An encoder's aluminium housing ends just ahead of the warm leg of a drive housing, and this piece has to part the two thermally, close the encoder's room and hold the plug coupler for its lead. From the encoder housing's rear face the leg stands 8 mm away at the upper M5 screws, (±26, 26) from the shaft's axis, and 9 at the lower ones, (±35, -35), all in 8 mm steel sleeves that take the clamp force; a gasket squeezed to 0.6 lies on each side. The encoder housing is a lobed tube, 96 across with 5 mm walls, the coupler on the axis, which is glued and sealed in with epoxy, has a 19 x 6 body 14 long overall with a 22 x 9 x 0.8 flange at its rear, temperatures stay under 90 °C, and 6,000 are needed yearly.

The leg's face leans, so the spacer is a wedge: about 6.5 thick at the top and 8.1 at the bottom, between its two gaskets. Injection moulding gives that slant for nothing. Glass-filled polyamide is enough at 90 °C, as the steel sleeves take the screws' force.

The core hollows it 4.6 deep from the front, which avoids a thick slab that would sink and warp. What stays is a web across the whole tube, so the lead can pass only through the coupler.

The coupler goes in from behind through an opening of 19.2 x 6.2. Its flange lies in a pocket and ends about 0.5 below the rear face, clear of the leg. Six lips on the front, two at each side and two at the bottom, reach 1.9 into the encoder housing. They hold the spacer sideways and downwards with 0.2 of play; upwards only the sleeves on their screws stop it.

The part in FreeCAD (millimetres):

```python
"""Rear spacer. The thermal break between encoder housing and electronics housing.

Drawn about the shaft's axis, with y up and z to the rear; the encoder housing's rear face lies at z = 261.
"""

import math
import FreeCAD as App
import Part
from FreeCAD import Vector

SHAFT_HEIGHT = 48
DRAFT = 0.6  # degrees; the outside and the sleeve holes have it
HALF = SHAFT_HEIGHT
LOBE, COVE_R, CORNER_R = 29.5, 7, 57
TUBE_END = 261
TUBE_WALL, PORT_D = 5, 12
PORTS = [(26, 26), (-26, 26), (35, -35), (-35, -35)]  # the four long housing screws
LIMITER_D = 8
LIMITER_PLAY = 0.1
LIMITER_STEP = 1
LEG_DRAFT = math.degrees(math.atan(LIMITER_STEP / (PORTS[0][1] - PORTS[2][1])))
COUPLER_WALL = 0.5
COUPLER_RIM = 1.5
COUPLER_Z = 267.6
GASKET_INSET = 1.5
THIN_GAP = 0.6
LIP_H = 2.5
LIP_T = 2
LIP_PLAY = 0.2
SPACER_WEB = 2.5
SKIRT_Z = 79
LEG_Y = 269
HEADERS = {  # poles, pitch, height, depth, plug's reach
    "Data": (8, 2, 5, 7, 3)}


def slope(angle):
    return math.tan(math.radians(angle))


def polar(radius, angle):
    return radius * math.cos(math.radians(angle)), radius * math.sin(math.radians(angle))


def profile(path, z, inset):
    """A closed wire, counterclockwise, through square corners (x, y) and arcs (x, y, radius, from, to), set in by inset."""
    runs = []
    for x, y, *arc in path:
        if arc:
            radius, first, last = arc
            radius += -inset if last > first else inset
            turns = [polar(radius, a) for a in (first, (first + last) / 2, last)]
            runs.append([Vector(x + dx, y + dy, z) for dx, dy in turns])
        else:
            runs.append([Vector(x - math.copysign(1, x) * inset, y - math.copysign(1, y) * inset, z)])
    edges = []
    for previous, run in zip(runs[-1:] + runs[:-1], runs):
        if previous[-1].distanceToPoint(run[0]) > 1e-6:
            edges.append(Part.LineSegment(previous[-1], run[0]).toShape())
        if len(run) == 3:
            edges.append(Part.Arc(*run).toShape())
    return Part.Wire(edges)


def drafted(path, start, end, angle=DRAFT):
    """The path at start, drawn to end and narrowing by the draft angle."""
    inset = abs(end - start) * slope(angle)
    return Part.makeLoft([profile(path, start, 0), profile(path, end, inset)], True, True)


def posts(places, radius, start, end, angle):
    """Round core pins: of that radius at their tip, end, and thicker by the draft at their root, start."""
    root = radius + (end - start) * slope(angle)
    return [Part.makeCone(root, radius, end - start, Vector(x, y, start)) for x, y in places]


def rectangle(width, height, r=0):
    x, y = width / 2 - r, height / 2 - r
    if not r:
        return [(x, -y), (x, y), (-x, y), (-x, -y)]
    return [(x, -y, r, -90, 0), (x, y, r, 0, 90), (-x, y, r, 90, 180), (-x, -y, r, 180, 270)]


def body_outline(inset, cove=None):
    """The cross of four lobes, with the two lower coves filled out to a square."""
    side, lobe, r = HALF - inset, LOBE - inset, COVE_R + inset
    tip = 1.2
    right = [(side - tip, lobe - tip, tip, 0, 90)]
    right += cove or [(lobe + r, lobe + r, r, 270, 180)]
    right += [(lobe - tip, side - tip, tip, 0, 90)]
    left = [(-x, y, radius, 180 - last, 180 - first) for x, y, radius, first, last in reversed(right)]
    return right + left + [(-side, -side), (side, -side)]


def triangle_angle(a, b, opposite):
    """The angle between the sides a and b of a triangle."""
    return math.degrees(math.acos((a * a + b * b - opposite * opposite) / (2 * a * b)))


def tube_room(start, end, angle, inset=TUBE_WALL, port_d=PORT_D):
    """The inside of the encoder housing, round its four screw ports."""
    port_r, r = port_d / 2, 1.5

    # upper ports, open to the coves
    x, y = PORTS[0]
    cove_r = COVE_R + inset
    c = LOBE + COVE_R
    d = math.hypot(c - x, c - y)
    a = triangle_angle(d, cove_r + r, port_r + r)
    b = triangle_angle(d, port_r + r, cove_r + r)
    x1, y1 = polar(cove_r + r, 225 + a)
    x2, y2 = polar(cove_r + r, 225 - a)
    cove = [
        (c, c, cove_r, 270, 225 + a),
        (c + x1, c + y1, r, 45 + a, 225 - b),
        (x, y, port_r, 45 - b, b - 315),
        (c + x2, c + y2, r, 225 + b, 405 - a),
        (c, c, cove_r, 225 - a, 180),
    ]
    room = drafted(body_outline(inset, cove), start, end, angle)

    # lower corners, with their ports
    x, y = PORTS[2]
    corner_r = CORNER_R - inset
    d = math.hypot(x, y)
    a = triangle_angle(d, corner_r - r, port_r + r)
    b = 180 - triangle_angle(d, port_r + r, corner_r - r)
    x1, y1 = polar(corner_r - r, -45 + a)
    x2, y2 = polar(corner_r - r, -45 - a)
    corner = drafted([
        (0, 0, corner_r, -30, -45 + a),
        (x1, y1, r, -45 + a, -225 + b),
        (x, y, port_r, -45 + b, 315 - b),
        (x2, y2, r, 135 - b, -45 - a),
        (0, 0, corner_r, -45 - a, -60),
        (60, -60),
    ], start, end, -angle)
    return room.cut(corner).cut(corner.mirror(Vector(0, 0, 0), Vector(1, 0, 0)))


def six_places(solid, x):
    """Copies of the solid at both sides and the bottom, two at each."""
    return [solid.translated(Vector(x, side * 10, 0)).rotated(Vector(0, 0, 0), Vector(0, 0, 1), turn)
            for turn in (0, 180, 270) for side in (-1, 1)]


def pilot_lips():
    """Six lips, at both sides and the bottom, that place the spacer in the encoder housing."""
    lip = drafted(rectangle(LIP_T, 12, 0.6), SPACER_Z, SPACER_Z - LIP_H, 4)
    return six_places(lip, HALF - TUBE_WALL - LIP_PLAY - LIP_T / 2)


LEG_FACE = App.Placement(Vector(0, SKIRT_Z - SHAFT_HEIGHT, LEG_Y), App.Rotation(Vector(1, 0, 0), -LEG_DRAFT))
SPACER_Z = TUBE_END + THIN_GAP


def coupler_size(grow=0.0):
    return header_width("Data") + 2 * (COUPLER_WALL + grow), HEADERS["Data"][2] + 2 * (COUPLER_WALL + grow)


def coupler_pocket():
    """Sinks the coupler's flange below the spacer's rear face."""
    return drafted(rectangle(*coupler_size(COUPLER_RIM + 0.8), 1), LEG_Y + 2, COUPLER_Z, 5)


def header_width(kind):
    poles, pitch, *_ = HEADERS[kind]
    return poles * pitch + 2


length = LEG_Y - TUBE_END
height = LEG_Y + 2 - SPACER_Z
corner_r = CORNER_R - GASKET_INSET
spacer = drafted(body_outline(GASKET_INSET), SPACER_Z, LEG_Y + 2)
spacer = spacer.common(Part.makeCone(corner_r, corner_r - height * slope(DRAFT), height, Vector(0, 0, SPACER_Z)))

above = Part.makeBox(200, 200, 10)
above.Placement = LEG_FACE * App.Placement(Vector(-100, -100, -THIN_GAP), App.Rotation())
spacer = spacer.cut(above)

spacer = spacer.cut(tube_room(SPACER_Z, TUBE_END + length - SPACER_WEB - 0.3, 1))

foot = drafted(rectangle(LIP_T + 1.4, 12.4), TUBE_END + length - SPACER_WEB, SPACER_Z, 1)
feet = six_places(foot, HALF - TUBE_WALL - LIP_PLAY - LIP_T / 2 + 0.5)
spacer = spacer.multiFuse(feet).removeSplitter()
spacer = spacer.multiFuse(pilot_lips()).removeSplitter()

for post in posts(PORTS, (LIMITER_D + LIMITER_PLAY) / 2, SPACER_Z, LEG_Y + 2, DRAFT):
    spacer = spacer.cut(post)
spacer = spacer.cut(coupler_pocket())

width, depth = coupler_size(LIMITER_PLAY)
spacer = spacer.cut(Part.makeBox(width, depth, length + 2, Vector(-width / 2, -depth / 2, SPACER_Z)))

result = spacer.removeSplitter()
Part.show(result)
```
